Distances run inward from the face of a bearing boss, unless marked "out".

- Job: a handwheel turns this shaft, which turns a bronze nut half as fast and so lifts a grinder's head.
- Bearings: two, 15 x 32 x 9 mm, side by side from 0 to 18.
- Passage: 29 mm across behind them. The shaft goes in from the boss's end.
- Nut: 24 helical teeth, normal module 1.5, 45 degrees right-handed, face 14. Its axis crosses at right angles at 150, and lies 38.18 mm from the shaft's.
- Tail bush: bore 12, from 168 to 188.
- Handwheel: hub 27 long, from 0 out, bore 12, keyway 4 wide; an M10 nut holds it.
- Load: 3.3 N m by hand, both ways. Oiled.
- 60 a year.

Half speed against 24 teeth means 12 teeth, cut on the shaft itself. Their tips measure 28.5 mm, which just passes the 29 mm passage. Crossed helical teeth touch at a point and slide, so a hard shaft should meet the bronze: 42CrMo4, turned, hobbed, nitrided, then ground on its journals.

At 45 degrees the thrust along the shaft equals the tooth force, 3300 / 12.7 = 260 N. A shoulder at 18 mm takes it: the M10 nut clamps handwheel and both inner rings against it.

The body is 19.05 mm. The tail is 11.96, for 0.04 in its bush, and steadies the pinion from the far side.

The weakest section is the 12 mm seat, where the key's slot leaves 9.5 mm: 16 x 3300 / (π x 9.5³) = 20 N/mm² in torsion, which is low for this steel.

The model, in FreeCAD:

```python
"""Elevating shaft, about z. z = 0 is the face of the bearing boss, and +z points out to the handwheel, so distances inward are negative."""

import math
import FreeCAD as App
import Part
from FreeCAD import Vector


def both(half, middle=0):
    return (middle - half, middle + half)


FEED_D = 19.05
FEED_BEARING = (15, 32, 9)  # 6002
FEED_SEAT = 2 * FEED_BEARING[2]
FEED_HUB = 27
FEED_BORE = 12
FEED_KEY = Vector(0, FEED_BORE / 2 - 2.5, 12)
FEED_KEY_SIZE = (4, 20)
FEED_THREAD = (FEED_HUB - 3, FEED_HUB + 13)
ELEVATING_WHEEL_TURN = -105
GEAR_MODULE, PRESSURE_ANGLE, BACKLASH = 1.5, 20, 0.12
HELIX = 45
WORM_TEETH = 12
HELICAL_FACE = 14
ELEVATING_FACE = 150
TAIL_BUSH, TAIL_BUSH_Z = (12, 16, 20), -ELEVATING_FACE - 38


def turned(profile):
    """A profile (r, z), revolved about z."""
    points = [Vector(r, 0, z) for r, z in profile]
    face = Part.Face(Part.makePolygon(points + points[:1]))
    return face.revolve(Vector(0, 0, 0), Vector(0, 0, 1), 360)


def threaded(d, pitch, shoulder, tip):
    """The profile of an outside thread, from its relief at a shoulder to its chamfered tip."""
    way, deep, relief = math.copysign(1, tip - shoulder), round(0.7 * pitch, 1), math.ceil(3 * pitch) / 2
    return [(d / 2 - deep, shoulder), (d / 2 - deep, shoulder + way * relief), (d / 2, shoulder + way * relief), (d / 2, tip - way * deep), (d / 2 - deep, tip)]


def keyseat(place, wide, long):
    """A round-ended slot along z, cut from place towards +y."""
    r, straight = wide / 2, (long - wide) / 2
    a, b = place + Vector(-r, 0, -straight), place + Vector(-r, 0, straight)
    c, d = place + Vector(r, 0, straight), place + Vector(r, 0, -straight)
    wire = Part.Wire([
        Part.makeLine(a, b),
        Part.Arc(b, place + Vector(0, 0, long / 2), c).toShape(),
        Part.makeLine(c, d),
        Part.Arc(d, place + Vector(0, 0, -long / 2), a).toShape(),
    ])
    return Part.Face(wire).extrude(Vector(0, wide, 0))


def polar(r, degrees, z):
    return Vector(r * math.cos(math.radians(degrees)), r * math.sin(math.radians(degrees)), z)


def gear(teeth, zs, helix, turn=0):
    """Right-handed helical involute teeth about z. At half the face, a tooth points turn degrees from x."""
    lean = math.cos(math.radians(helix))
    pitch, pressure = GEAR_MODULE * teeth / 2 / lean, math.atan(math.tan(math.radians(PRESSURE_ANGLE)) / lean)
    base, root, tip = pitch * math.cos(pressure), pitch - 1.25 * GEAR_MODULE, pitch + GEAR_MODULE
    height = zs[1] - zs[0]
    twist = math.degrees(height * math.tan(math.radians(helix)) / pitch)

    def half(r):
        angle = math.acos(min(1, base / r))
        return math.degrees(math.pi / 2 / teeth - BACKLASH / 2 / pitch / lean + math.tan(pressure) - pressure - math.tan(angle) + angle)

    def at(r, degrees):
        return polar(r, degrees, zs[0])

    def flank(mid, side):
        curve = Part.BSplineCurve()
        curve.interpolate([at(r, mid + side * half(r)) for r in radii])
        return curve.toShape()

    def foot(mid, side):
        return Part.makeLine(at(root, mid + side * half(root)), at(base, mid + side * half(base)))

    radii = [base + (tip - base) * k / 4 for k in range(5)]
    edges = []
    for k in range(teeth):
        mid = turn - twist / 2 + 360 * k / teeth
        edges += [
            foot(mid, -1),
            flank(mid, -1),
            Part.Arc(at(tip, mid - half(tip)), at(tip, mid), at(tip, mid + half(tip))).toShape(),
            flank(mid, 1),
            foot(mid, 1),
            Part.Arc(at(root, mid + half(root)), at(root, mid + 180 / teeth), at(root, mid + 360 / teeth - half(root))).toShape(),
        ]

    # A straight spine, with a helix to turn the section
    spine = Part.Wire([Part.makeLine(Vector(0, 0, zs[0]), Vector(0, 0, zs[1]))])
    guide = Part.makeHelix(360 / twist * height, height, 1)
    guide.translate(Vector(0, 0, zs[0]))
    sweep = Part.BRepOffsetAPI.MakePipeShell(spine)
    sweep.setAuxiliarySpine(guide, True, 0)
    sweep.add(Part.Wire(edges))
    sweep.build()
    sweep.makeSolid()
    return sweep.shape()


def feed_shaft_end():
    """The profile of a feed shaft from its bearing shoulder to the thread for the handwheel's nut."""
    journal, neck = FEED_BEARING[0] / 2, FEED_BORE / 2 - 0.01
    return [(FEED_D / 2, -FEED_SEAT), (journal, -FEED_SEAT), (journal, -1), (journal - 0.5, -0.5), (neck, -0.5), (neck, FEED_THREAD[0] - 0.5),
            (neck - 0.5, FEED_THREAD[0]), *threaded(10, 1.5, *FEED_THREAD), (0, FEED_THREAD[1])]


zs = both(HELICAL_FACE / 2, -ELEVATING_FACE)
teeth = gear(WORM_TEETH, zs, HELIX, -ELEVATING_WHEEL_TURN)
tail = TAIL_BUSH[0] / 2 - 0.02
shaft = turned([(0, TAIL_BUSH_Z), (tail - 1, TAIL_BUSH_Z), (tail, TAIL_BUSH_Z + 1), (tail, zs[0] + 1), (FEED_D / 2, zs[0] + 1), *feed_shaft_end()])
shaft = shaft.cut(keyseat(FEED_KEY, *FEED_KEY_SIZE))

result = shaft.fuse(teeth)
Part.show(result)
```
